This cover closes the electronics of a small quadcopter that pupils build and crash, and carries a canopy. Datum: floor z = 0, midway between the motors, nose to -y; mm.

- Frame: meets it at z = 25 on this half outline: (0,-30) (7,-30) (7,-46) (11.7,-46) (23.5,-22), R30 waist to x = 19.5, (23.5,23) (20.7,28) (18.3,40) (15.3,40), arc by (10.8,32) to (3,28). Sockets of 3.9 go down to z = 23 at (±11,-28.6), (±18,14); 1.6 screws come up through them to z = 28.5.
- Board parts reach z = 29.4; propellers sweep above z = 36.
- Camera pins, 2.9, lie in open forks at y = -38.8, z = 23.2; keep them in against up to 28 N upward on one. Press their rubber rings at x = ±11.9 down to z = 25.05.
- Canopy: 1.5 wall, stands at z = 32.5 on half plan (0,-27.8) (14.85,-18.7) (16.5,-15.7) (16.5,11.2) (14.85,14.2) (8,18). Hooks at x = ±11.2, y = -7.1 and 3.3 catch at z = 31. A flat lead passes between them.
- USB plug, 12.35 x 6.5, enters at the tail, where the frame's edge is cut down to z = 24.
- 3,000 a year.

Pupils drop this cover and screw it on and off, so it is PC-ABS, injection moulded with a 1.5 mm wall and 1 degree of draft. The flat roof lies at z = 32.5, over 3 mm under the blades. Bevels fall from it to the sides, nose and tail.

Four bosses run down as spigots into the frame's sockets, so they locate the shell as well as hold it. The screws bite over 5.5 mm, from z = 23 to 28.5. The bosses are cored up into the roof, which keeps 1.2 mm there.

Two lugs reach down into the forks and stop 0.15 mm above the camera's pins. Two ribs press on the rubber rings.

A hatch of 22.6 x 20 takes the canopy's hooks, whose barbs catch under its edges. It runs on forward, 8 mm wide, for the lead's slack. A lip 1.2 mm high stands inside the canopy's wall with 0.15 play. The USB opening is 13.4 wide at the rim and tapers at 3 degrees, so the mould forms it without a slide.

The model, in CadQuery:

```python
"""Top shell."""

import cadquery as cq
from math import degrees, radians, tan

DRAFT = 1  # degrees, on moulded walls
RIB_DRAFT = 0.6  # on ribs, bosses and bores
SHUT_DRAFT = 3  # on the edges of the USB opening, where the mould's halves shut on each other
WALL = 1.5
FAR = 100  # beyond every piece
SIDES = (1, -1)
PILOT_D = 1.25
BOSS_D = 3.6
BODY_SCREWS = [(side * x, y) for x, y in ((11, -28.6), (18, 14)) for side in SIDES]
NOTCH_X, NOTCH_Y, NOSE_Y = 7, -30, -46
PRONG_X = 11.7
BEAM_X, SHOULDER_Y, HIP_Y = 23.5, -22, 23
WAIST_X, WAIST_R = 19.5, 30
FLANK = (20.7, 28)
HORN_Y, HORN_OUT, HORN_IN = 40, 18.3, 15.3
TAIL_MID, TAIL_END = (10.8, 32), (3, 28)
NOTCH_R, PRONG_R, TIP_R, TAIL_R = 1.5, 2.2, 1, 6
WAIST_CENTRE = WAIST_X + WAIST_R
WAIST_Y = (WAIST_R**2 - (WAIST_CENTRE - BEAM_X) ** 2) ** 0.5
DECK = 25
SPIGOT_Z = 23
PORT_W = 13.4
PORT_Y = 24
SHELL_TOP, SHELL_EDGE = 32.5, 28  # heights of the flat and of the bevels' ends
SHELL_R, CREASE_R = 0.8, 2  # blends round the roof, and between its facets
FLAT_X, FLAT_Y, FLAT_END = 16.6, -32, 37  # where the bevels begin
HORN_TOP = 30.5
ROOM_R = 0.25  # under the roof
HATCH_W, HATCH_L = 22.6, 20
LOOP_W, LOOP_Y = 8, -21  # the hatch runs on here, for the slack of the flat lead
LIP_W, LIP_H, LIP_PLAY = 1, 1.2, 0.15  # locates the canopy
CANOPY_PLAN = [(0, -27.8), (14.85, -18.7), (16.5, -15.7), (16.5, 11.2), (14.85, 14.2), (8, 18)]
MODULE_Y = -1.9
RIB_T = 1.2
RIB_END = 14.3  # within the prongs' walls
PIVOT_Y, PIVOT_Z = -38.8, 23.2
PIN_D = 2.9
PIN_PLAY = 0.3
RING_X = 11.9
RING_SEAT_D = 3.7
RING_SEAT_W = 1.4


def drafted(outline, z0, z1, angle=DRAFT):
    """The outline at height z0, drawn up to z1 and narrowing on the way.

    Its arcs must run smoothly into their neighbours; its straight sides may meet at corners.
    """
    base = cq.Face.makeFromWires(outline.translate(cq.Vector(0, 0, z0)))
    rise = cq.Vector(0, 0, z1 - z0)
    lean = (z1 - z0) * tan(radians(angle))
    upright = cq.Solid.extrudeLinear(base, rise)
    walls = [face for face in upright.Faces() if abs(face.normalAt().z) < 0.5]

    def raised(point):
        """Where a point of the outline arrives at the top."""
        spot = cq.Vertex.makeVertex(*point.toTuple())
        normals = [wall.normalAt(point).normalized() for wall in walls if wall.distance(spot) < 1e-4]
        out = sum(normals, cq.Vector(0, 0, 0)) * (1 / len(normals))
        return point + rise - out * (lean / out.dot(out))

    sides, rim = [], []
    for edge in base.Edges():
        start, end = [vertex.Center() for vertex in edge.Vertices()]
        if edge.geomType() == "LINE":
            corners = [start, end, raised(end), raised(start)]
            sides.append(cq.Face.makeFromWires(cq.Wire.makePolygon(corners, close=True)))
            rim.append(cq.Edge.makeLine(raised(start), raised(end)))
        else:
            middle, centre = edge.positionAt(0.5), edge.arcCenter()
            axis = (start - centre).cross(middle - centre).normalized()
            wedge = cq.Wire.makePolygon([start, raised(start), start + rise], close=True)
            turn = degrees(edge.Length() / edge.radius())
            swept = cq.Solid.revolve(cq.Face.makeFromWires(wedge), turn, centre, centre + axis)
            sides += [face for face in swept.Faces() if face.geomType() == "CONE"]
            rim.append(cq.Edge.makeThreePointArc(raised(start), raised(middle), raised(end)))
    top = cq.Face.makeFromWires(cq.Wire.assembleEdges(rim))
    return cq.Workplane(obj=cq.Solid.makeSolid(cq.Shell.makeShell([base, top] + sides)))


def taper(d, z0, z1, angle=RIB_DRAFT):
    """A boss or bore of diameter d at height z0 that narrows toward z1."""
    height = abs(z1 - z0)
    way = cq.Vector(0, 0, 1 if z1 > z0 else -1)
    return cq.Solid.makeCone(d / 2, d / 2 - height * tan(radians(angle)), height, cq.Vector(0, 0, z0), way)


def at_screws(piece):
    pieces = [piece.translate(cq.Vector(x, y, 0)) for x, y in BODY_SCREWS]
    return cq.Workplane(obj=cq.Compound.makeCompound(pieces))


def oblong(x0, x1, y0, y1):
    return cq.Workplane().center((x0 + x1) / 2, (y0 + y1) / 2).rect(abs(x1 - x0), abs(y1 - y0)).val()


def symmetric(half):
    """The corners of a whole outline from those on its +x side."""
    return half + [(-x, y) for x, y in reversed(half) if x]


def corners_at(outline, *points):
    """The outline's corners nearest to these points and to their mirror images."""
    return [
        cq.selectors.NearestToPointSelector((side * x, y, 0)).filter(outline.Vertices())[0]
        for x, y in points
        for side in SIDES
    ]


def inset(outline, by, radius=0):
    """The outline drawn in by so much, with its outer corners rounded."""
    smaller = outline.offset2D(-by - radius, "arc")[0]
    return smaller.offset2D(radius, "arc")[0] if radius else smaller


def bevel(start, end, sunk=0):
    """The plane through two points of a side or front view; its normal looks up and out."""
    along = (cq.Vector(*end) - cq.Vector(*start)).normalized()
    normal = (cq.Vector(0, 0, 1) - along * along.z).normalized()
    return cq.Plane(cq.Vector(*start) - normal * sunk, along, normal)


def body_outline(waisted=True):
    half = (
        cq.Workplane()
        .moveTo(NOTCH_X, NOTCH_Y)
        .lineTo(NOTCH_X, NOSE_Y)
        .lineTo(PRONG_X, NOSE_Y)
        .lineTo(BEAM_X, SHOULDER_Y)
    )
    if waisted:
        half = half.lineTo(BEAM_X, -WAIST_Y).threePointArc((WAIST_X, 0), (BEAM_X, WAIST_Y))
    half = (
        half.lineTo(BEAM_X, HIP_Y)
        .lineTo(*FLANK)
        .lineTo(HORN_OUT, HORN_Y)
        .lineTo(HORN_IN, HORN_Y)
        .threePointArc(TAIL_MID, TAIL_END)
        .wire()
        .val()
    )
    across = [
        cq.Edge.makeLine(cq.Vector(-x, y, 0), cq.Vector(x, y, 0)) for x, y in ((NOTCH_X, NOTCH_Y), TAIL_END)
    ]
    edges = half.Edges() + half.mirror("YZ").Edges() + across
    outline = cq.Face.makeFromWires(cq.Wire.assembleEdges(edges))
    for radius, *corners in (
        (NOTCH_R, (NOTCH_X, NOTCH_Y)),
        (PRONG_R, (NOTCH_X, NOSE_Y)),
        (TAIL_R, TAIL_END),
        (TIP_R, (PRONG_X, NOSE_Y), (HORN_OUT, HORN_Y), (HORN_IN, HORN_Y)),
    ):
        outline = outline.fillet2D(radius, corners_at(outline, *corners))
    return outline.outerWire()


def under_roof(form, sunk=0):
    """What lies under the planes of the roof, or so far below them."""
    planes = [
        cq.Plane((0, 0, SHELL_TOP - sunk), (1, 0, 0), (0, 0, 1)),
        bevel((0, FLAT_Y, SHELL_TOP), (0, NOSE_Y, SHELL_EDGE), sunk),
        bevel((0, FLAT_END, SHELL_TOP), (0, HORN_Y, HORN_TOP), sunk),
    ]
    for side in SIDES:
        planes.append(bevel((side * FLAT_X, 0, SHELL_TOP), (side * BEAM_X, 0, SHELL_EDGE), sunk))
    for plane in planes:
        form = form.cut(cq.Workplane(plane).rect(2 * FAR, 2 * FAR).extrude(FAR))
    return form


def shell_form(wall=0):
    """The shell's outside or, with a wall, the room in it."""
    top = SHELL_TOP + WALL
    if wall:
        form = drafted(inset(body_outline(), wall, 0.5), DECK, top)
    else:
        form = drafted(body_outline(waisted=False), DECK, top)
        waist = taper(2 * WAIST_R, DECK, top, -DRAFT).translate(cq.Vector(WAIST_CENTRE, 0, 0))
        form = form.cut(cq.Workplane(obj=waist)).cut(cq.Workplane(obj=waist.mirror("YZ")))
    return under_roof(form, wall)


def roof_edges(form, shared_by=1):
    """The edges where the roof meets the walls or, shared by two of its faces, its creases."""
    roof = [face for face in form.faces().vals() if face.normalAt().z > 0.5]
    borders = [edge for face in roof for edge in face.Edges()]
    return form.edges().filter(lambda edge: sum(edge.isSame(border) for border in borders) == shared_by)


def shell_room():
    return roof_edges(shell_form(WALL)).fillet(ROOM_R)


def usb_port():
    return drafted(oblong(-PORT_W / 2, PORT_W / 2, PORT_Y, TAIL_MID[1]), DECK, SHELL_TOP - WALL, SHUT_DRAFT)


def canopy_outline(wall):
    return (
        cq.Workplane("XY", origin=(0, 0, SHELL_TOP))
        .polyline(symmetric(CANOPY_PLAN))
        .close()
        .offset2D(-wall, "intersection")
    )


shell = shell_form()
shell = roof_edges(shell, 2).fillet(CREASE_R)
shell = roof_edges(shell).fillet(SHELL_R)
shell = shell.cut(shell_room())

# bosses, and ribs that press on the camera's friction rings
bosses = at_screws(
    taper(BOSS_D + 2 * (SHELL_TOP - SPIGOT_Z) * tan(radians(RIB_DRAFT)) - 0.05, SHELL_TOP, SPIGOT_Z)
)
shell = shell.union(under_roof(bosses, WALL / 2))
for side in SIDES:
    rib = oblong(side * (RING_X - RING_SEAT_W / 2), side * RIB_END, PIVOT_Y - RIB_T / 2, PIVOT_Y + RIB_T / 2)
    rib = drafted(rib, PIVOT_Z + RING_SEAT_D / 2, SHELL_TOP, -RIB_DRAFT)
    shell = shell.union(under_roof(rib, WALL / 2))

# lugs that close the frame's forks
lugs = (
    cq.Workplane("XY", origin=(0, PIVOT_Y, DECK))
    .rarray(2 * NOTCH_X + WALL, 1, 2, 1)
    .rect(WALL, PIN_D)
    .extrude(-(DECK - PIVOT_Z - (PIN_D + PIN_PLAY) / 2))
)
shell = shell.union(lugs)

# the bosses are cored up to the roof
shell = shell.cut(under_roof(at_screws(taper(PILOT_D + 0.05, SPIGOT_Z, SHELL_TOP)), 0.8 * WALL))

lip = canopy_outline(WALL + LIP_PLAY).extrude(LIP_H)
lip = lip.cut(canopy_outline(WALL + LIP_PLAY + LIP_W).extrude(LIP_H))
shell = shell.union(lip)

hatch = (
    cq.Workplane("XY", origin=(0, MODULE_Y, SHELL_TOP))
    .rect(HATCH_W, HATCH_L)
    .extrude(-WALL)
    .edges("|Z")
    .fillet(1.5)
)
loop = (
    cq.Workplane("XY", origin=(0, (LOOP_Y + MODULE_Y) / 2, SHELL_TOP))
    .rect(LOOP_W, MODULE_Y - LOOP_Y)
    .extrude(-WALL)
    .edges("|Z")
    .fillet(1)
)
shell = shell.cut(hatch.union(loop))
shell = shell.cut(usb_port())

result = shell
```
